- Carries one lift rotor of a spraying drone and hides its hose and leads.
- Datum: the rotor axis on the arm's own axis; x outward, mm.
- Root: a round split clamp, 40 mm bore, grips from x = −600 to −520. Its two 6 mm pegs enter at −560, top and bottom.
- Motor mount: two 40 mm saddles, 6.5 mm wide, at −42 and +7. One 5 mm peg at −42, turned 2° from the top toward the tail, sets the motor's lean.
- Inside run an 8 mm hose, a 9 mm supply pair and a 2 mm data pair. The hose leaves downward at −23, the two pairs through the tube's open outer end.
- Load: 190 N upward at x = 0 and 8 N m about the rotor axis.
- Rotor end to rise less than 5 mm.
- Price comes before a saving of 150 g.
- Washing and pesticide; 6,000 a year.

Both clamps want a 40 mm round, and the hose and leads want the inside free, so the arm is a tube.

At the clamp's face the thrust gives 190 N × 520 mm = 99 N m. A 1.5 mm wall has a section modulus of 1,683 mm³, so the stress is 59 MPa, far below what 7075-T6 bears. Stiffness matters more: the rotor end rises 3.7 mm.

The tube weighs about 0.31 kg. Carbon would save some 0.14 kg, which the brief ranks behind price.

Drawn tube is sawn to 614 mm, so that it runs 14 mm past the rotor axis and fills the outer saddle. All other features are holes drilled in one jig, because the angle between the root pegs and the mount's peg sets the motor's lean. An 18 mm hole underneath, at −25, gives the hose room to turn down. Powder coat keeps pesticide off the outside, but it doesn't reach the middle of the bore, which spray and wash water can enter at the outer end and the hose's hole. So the drilled tube is anodised first, inside and out, with a cathode rod through the bore, as the film would otherwise be thin in the middle too. The peg holes are plugged while the powder goes on: 0.07 mm on each side would close the 5 mm hole to 4.86 mm and keep the mount's peg out.

The part in OpenSCAD (millimetres):

```openscad
// Front left arm.

$fn = 96;

ARM_D = 40;
ARM_WALL = 1.5;
FRONT_ROOT = 600;  // from the rotor axis to the tube's inner end
ARM_TIP = 14;  // the tube runs on past the rotor axis
MOTOR_LEAN = 2;
POD_PEG = 5;  // sets the lean
SADDLES = [-42, 7];
HOSE_X = -23;
CLAMP_L = 80;
PEG_D = 6;
eps = 0.1;

// For the hose, the motor mount's peg and the clamp's pegs: d, x, and the turn about the tube from its top.
arm_holes = [
    [18, HOSE_X - 2, 180],
    [POD_PEG, SADDLES[0], -MOTOR_LEAN],
    [PEG_D, CLAMP_L / 2 - FRONT_ROOT, 0],
    [PEG_D, CLAMP_L / 2 - FRONT_ROOT, 180]
];

// Round bar along the tube's axis, from x0 to x1.
module bar(d, x0, x1) {
    translate([x0, 0, 0])
        rotate([0, 90, 0])
            cylinder(d = d, h = x1 - x0);
}

difference() {
    bar(ARM_D, -FRONT_ROOT, ARM_TIP);
    bar(ARM_D - 2 * ARM_WALL, -FRONT_ROOT - eps, ARM_TIP + eps);
    for (h = arm_holes)
        rotate([h[2], 0, 0])
            translate([h[1], 0, 0])
                cylinder(d = h[0], h = ARM_D);
}
```
